- Closes the open end of a runway beam and holds up its top wall there.
- Beam: rectangular tube, 250 mm wide, 280 mm high, wall 10 mm, outer corner radius 16 mm.
- On the beam's top sits a 20 mm pad, welded on, and an end stop is screwed to it. The pad runs 5 mm past the tube's end, and is to be supported and welded there too.
- A bridge strikes the stop with 34 kN, 195 mm above the beam. The stop's screws are 214 mm apart along the beam, so the pad's outer edge presses down with 31 kN.
- Free space beyond the beam's end: 50 mm.
- 48 a year.

The blow tips the stop outward: 34 kN x 0.195 m = 6.6 kN·m, or 31 kN over 214 mm. Without a plate, the thin top wall would bend at its free end. An upright plate across the tube passes that force to both side walls.

I use 10 mm S235, laser cut to the tube's outline of 250 x 280 mm with 16 mm corners, and weld it round. The stop's pad ends in the middle of its thickness, which leaves a 5 mm ledge for the weld. As a beam 280 mm deep, less its holes, it sees about 16 N/mm² from 31 kN.

Three holes lie on the upright centre line: 30 mm in the middle, and 18 mm at 67 mm above and below. Their sizes follow from nothing in the brief.

The model, in FreeCAD:

```python
"""Beam end plate, lying flat: from its middle x runs across the beam and y up it; z = 0 lies on the tube's end."""

import FreeCAD as App
import Part
from FreeCAD import Vector

CAP_T = 10
BEAM_W, BEAM_H, BEAM_R = 250, 280, 16
END_HOLES = ((-67, 18), (0, 30), (67, 18))  # height and diameter

length = BEAM_W
width = BEAM_H
thickness = CAP_T
corner = BEAM_R

plate = Part.makeBox(length, width, thickness, Vector(-length / 2, -width / 2, 0))
upright = [
    e for e in plate.Edges
    if e.BoundBox.ZLength > thickness / 2
]
plate = plate.makeFillet(corner, upright)

holes = [Part.makeCylinder(d / 2, thickness + 2, Vector(0, y, -1)) for y, d in END_HOLES]
result = plate.cut(holes)
Part.show(result)
```
